A spring-loaded roller in a tape mounter turns on this shaft, which does not rotate but floats up and down at both ends. Measured from the middle to either side, 6800 bearings (10 mm bore, 5 mm wide) lie in the roller from 145 to 150 mm, upright shoulder screws with 5 mm shanks stand at 166 mm on fixed blocks, and the side plates are at 176 mm. Each shank is 25 mm long between the block and its head, and has to hold the shaft, a 7.5 mm wide spring 15 mm long above it, and 3 mm of free travel below it. The nip loads the roller with about 30 N, the bearings need a little end play, and 60 shafts a year are required.

Both ends have to slide on upright screws while the middle carries bearings, so the shaft is round bar with flattened, drilled ends. I use bright 303, turned at both ends, with flats and holes milled from two sides.

- **Flats:** 7 mm apart, which is what 25 − 15 − 3 mm leaves on the screw. They give the spring a level seat above and the block a level face below.
- **Guide holes:** 5.5 mm at 166 mm from the middle. They slide on the 5 mm shanks, which also keep the shaft from turning.
- **Journals:** 9.99 mm, so the bearings slip on.
- **Middle:** 12 mm thick, with a shoulder for each inner ring. It is 0.25 mm shorter than the space between the bearings, so they are never squeezed.
- **Length:** 344 mm, which ends 4 mm before each side plate.

Half the load bends the journal with 15 N × 18.5 mm / 98 mm³ = 2.8 N/mm².

The part in CadQuery (millimetres):

```python
"""Pinch shaft."""

import cadquery as cq

BOTH = (-1, 1)
CLEAR = {3: 3.4, 4: 4.5, 5: 5.5, 6: 6.6, 10: 10.5}  # ISO 273
BEARINGS = {6002: (15, 32, 9), 6800: (10, 19, 5), 6901: (12, 24, 6), 6902: (15, 28, 7)}  # bore, outside, width
JOURNAL_SLIP, END_FLOAT = 0.01, 0.5  # fixed shafts g6, on which the second bearing floats
FACE = 300
PINCH_X = 166
PINCH_FLAT = 7
PINCH_GUIDE_D = 5


d, half = BEARINGS[6800][0] - JOURNAL_SLIP, PINCH_X + 6
shaft = cq.Workplane("XY").circle(d / 2).extrude(half, both=True).edges("%CIRCLE").chamfer(0.5)

# shoulders for the inner rings, with end play
shoulder = (
    cq.Workplane("XY", origin=(0, 0, -END_FLOAT / 4))
    .circle(12 / 2)
    .extrude((FACE - 2 * BEARINGS[6800][2] - END_FLOAT / 2) / 2, both=True)
)
shaft = shaft.union(shoulder)

# flats for the blocks and springs
flats = (
    cq.Workplane("XY")
    .pushPoints([(0, i * (PINCH_FLAT + d) / 2, j * half) for i in BOTH for j in BOTH])
    .box(d, d, 30)
)
shaft = shaft.cut(flats)

guides = (
    cq.Workplane("XZ")
    .pushPoints([(0, s * PINCH_X) for s in BOTH])
    .circle(CLEAR[PINCH_GUIDE_D] / 2)
    .extrude(d, both=True)
)
result = shaft.cut(guides)
```
